In a walking toy, a flat leg of 0.5 mm sheet slides and rocks along the side of the motor, and something must keep it from swinging outward. Two ears of the motor's frame stand on either side of the leg, their outer faces 20.4 mm apart; each is 0.4 mm thick and 3 mm high, with its shoulder 0.8 mm outside the rib the leg slides on, and ends in a tang 1.6 mm wide. The leg's cover rises to 3.5 mm below the ears' middle, the only load is a knock or a finger on the foot, and 100,000 are needed a year.

With the ears already there, a plain strap across them is enough. It is blanked from 0.4 mm steel, zinc-plated and oiled where the leg rubs.

It sits on the ears' shoulders, so the leg has 0.8 − 0.5 = 0.3 mm of side play and can't be pinched, however hard the tangs are folded.

The strap is 22.6 mm long and 3.4 mm wide, which keeps its lower edge 1.8 mm above the leg's cover. Its two slots, 0.6 × 1.8 mm, give the tangs 0.1 mm all round. That leaves 1.0 mm of metal at each end and 0.8 mm above and below. It is symmetrical, so either face may go outward.

CAD program (CadQuery, mm):

```python
"""Leg guide."""

import cadquery as cq

PLAY = 0.1
FRAME_T = 0.4
TANG_W = 1.6
STIRRUP_SPAN = 20.4
STRAP_W = 3.4
STRAP_END = 1.1


def guide():
    """A strap over the leg; the side plate's tangs are folded down on its outside."""
    strap = (
        cq.Workplane("XY")
        .rect(STIRRUP_SPAN + 2 * STRAP_END, STRAP_W)
        .extrude(FRAME_T)
        .edges("|Z")
        .fillet(0.8)
    )
    slots = (
        cq.Workplane("XY")
        .rarray(STIRRUP_SPAN - FRAME_T, 1, 2, 1)
        .rect(FRAME_T + 2 * PLAY, TANG_W + 2 * PLAY)
        .extrude(FRAME_T)
        .edges("|Z")
        .fillet(0.1)
    )
    return strap.cut(slots)


result = guide()
```
